A heavy connecting rod in a robot swings on a roller bearing inside a cast fork. The pin carries that bearing.

- Datum: the fork's middle. The ears reach from 42 to 80 mm on each side, with 72 mm bores.
- The bearing is centred, 60 mm bore and 34 mm wide; its inner ring must be clamped.
- A separate cap fills the far ear. It has a 60.08 mm bore 45 mm deep, starts at the bearing's face, and is held by one M12 × 35 screw with 12 mm under its head.
- Load across the pin: 49 kN standing, 82 kN in motion, reversing.
- On one of the forks the ears' outer faces lie in recesses 100 mm across.
- The pin goes in from one side, and must come out again for a bearing change.
- 600 a year.

Half of 82 kN on each ear, 61 mm from the middle, bends the pin. Allowing for the bearing's width, that is 41 kN × 52.5 mm = 2.15 kN·m. On 60 mm it makes about 100 MPa, reversing, so I use 42CrMo4.

The pin is turned from both ends, stepping down so that it enters from one side. A 90 mm head, 8 mm thick, stops against the near ear and fits the recess. Next comes a 72.08 mm press seat through that ear, then a 69 mm shoulder up to the bearing's face, and a 60.01 mm journal for the bearing and the cap.

The M12 screw in the journal's end pulls the cap against the inner ring and clamps it on the shoulder. Its thread is 26 mm deep for 21 mm of screw. The journal stops 2 mm short of the cap's floor, so the cap bears on the ring first.

Press seat and journal are ground in line. At the corner between shoulder and journal, 41 kN × 44 mm = 1.8 kN·m bends the pin with 85 MPa, reversing. A sharp corner could start a crack there, and a grinding wheel can't leave one, so it has a 1 mm radius, which clears the bearing ring's own 1.5 mm.

The head has an M20 thread, 30 mm deep, for a puller. With 0.08 mm of interference the seat is pressed with about 70 MPa over its 72 × 38 mm; at a friction of 0.12 that takes π × 72 × 38 × 70 × 0.12 = 72 kN to draw. An M12 screw of class 8.8 is good for only 49 kN, and would give before the pin moved; an M20 is good for 147 kN.

The part in build123d (millimetres):

```python
"""Rod pin."""

import math
from dataclasses import dataclass
from build123d import *

PRESS = 0.08
BEARING_FIT = 0.01
PITCH = {3: 0.5, 4: 0.7, 5: 0.8, 6: 1, 8: 1.25, 10: 1.5, 12: 1.75, 16: 2, 20: 2.5, 24: 3}
FORK_IN = 42
FORK_OUT = 80
FORK_BORE = 72
ROD_BEARING = (60, 110, 34)


def up(z, x=0, y=0):
    return Plane((x, y, z), (1, 0, 0), (0, 0, 1))


def down(z, x=0, y=0):
    return Plane((x, y, z), (1, 0, 0), (0, 0, -1))


def joined(arcs):
    """The face inside arcs (start, middle or None, end) that straight lines join."""
    edges = []
    for (a, middle, b), (c, _, _) in zip(arcs, arcs[1:] + arcs[:1]):
        edges += [Edge.make_three_point_arc(a, middle, b)] if middle is not None else []
        edges += [Edge.make_line(b, c)] if (c - b).length > 1e-6 else []
    return Face(Wire(edges))


def outline(*corners, r=0):
    """A flat outline through corners (x, y) or (x, y, radius)."""
    points, arcs = [Vector(c[:2]) for c in corners], []
    for k, p in enumerate(points):
        radius = corners[k][2] if len(corners[k]) > 2 else r
        a, b = (points[k - 1] - p).normalized(), (points[(k + 1) % len(points)] - p).normalized()
        half = math.acos(a.dot(b)) / 2
        leg, rise = radius / math.tan(half), radius / math.sin(half) - radius
        arcs.append((p + a * leg, p + (a + b).normalized() * rise if radius else None, p + b * leg))
    return joined(arcs)


def spun(points):
    """A solid of revolution about z through (radius, z) corners."""
    return Solid.revolve(outline(*points).moved(Plane.XZ.location), 360, Axis.Z)


@dataclass
class Holes:
    """Drilled, tapped or reamed holes that enter at each plane."""
    name: str
    at: list
    d: float
    depth: float
    through: bool = True
    pitch: float = 0
    reamed: bool = False

    @property
    def drill(self):
        return round(self.d - self.pitch - 0.3 * self.reamed + 0.01, 1)

    @property
    def drilled(self):
        return self.depth + (3 * self.pitch or (1 if self.through else 0.5 * self.reamed))

    def shape(self):
        r, core = self.d / 2, self.drill / 2
        if self.through:
            return spun([(0, 0), (r, 0), (r, -self.depth - 1), (0, -self.depth - 1)])
        step = [(core, -self.depth), (core, -self.drilled)] if core < r else []
        return spun([(0, 0), (r, 0), (r, -self.depth), *step, (0, -self.drilled - core / math.tan(math.radians(59)))])


def tapped(name, at, size, depth, through=False, pitch=None):
    return Holes(name, at, size, depth, through, pitch or PITCH[size])


def machine(cuts):
    """Takes holes and seats out of the piece that is being built."""
    if cuts:
        add([cut.shape().moved(plane.location) for cut in cuts for plane in cut.at], mode=Mode.SUBTRACT)


@dataclass
class Turned:
    """Steps (diameter, up to z) from start along z, outside and inside; threads are (diameter, pitch, from, to)."""
    start: float
    outside: list
    inside: list = ()
    edge: float = 0.5
    threads: list = ()

    def side(self, steps, way):
        """One side's corners (radius, z) from the start on, with its outer edges chamfered."""
        points, z0 = [], self.start
        for k, (d, z1) in enumerate(steps):
            rises = [way * (d - steps[n][0]) / 2 if 0 <= n < len(steps) else math.inf for n in (k - 1, k + 1)]
            a, b = (min(self.edge, rise / 2) if rise > 0.4 and d else 0 for rise in rises)
            points += [(d / 2 - way * a, z0)] * (a > 0) + [(d / 2, z0 + a), (d / 2, z1 - b)] + [(d / 2 - way * b, z1)] * (b > 0)
            z0 = z1
        return points

    @property
    def end(self):
        return self.outside[-1][1]

    def section(self):
        inside = self.side(self.inside, -1) or [(0, self.start), (0, self.end)]
        return outline(*self.side(self.outside, 1), *inside[::-1]).moved(Plane.XZ.location)


ROD_PIN = Turned(-FORK_OUT - 8, [(90, -FORK_OUT), (FORK_BORE + PRESS, -FORK_IN), (FORK_BORE - 3, -ROD_BEARING[2] / 2), (ROD_BEARING[0] + BEARING_FIT, 60)], edge=1)
ROD_PIN_CUTS = [tapped("cap screw", [up(60)], 12, 26), tapped("puller", [down(ROD_PIN.start)], 20, 30)]
CORNER_R = 1  # between shoulder and journal; the bearing ring's own is 1.5


def way(frame, *d):
    return [round(v, 6) for v in ((frame * Pos(*d or (0, 0, 1))).position - frame.position).normalized()]


sizes = ROD_PIN
cuts = ROD_PIN_CUTS

with BuildPart() as part:
    revolve(sizes.section(), Axis.Z)
    fillet(part.edges().filter_by(GeomType.CIRCLE).sort_by_distance((ROD_BEARING[0] / 2, 0, -ROD_BEARING[2] / 2))[0], CORNER_R)
    machine(cuts)

result = part.part
```
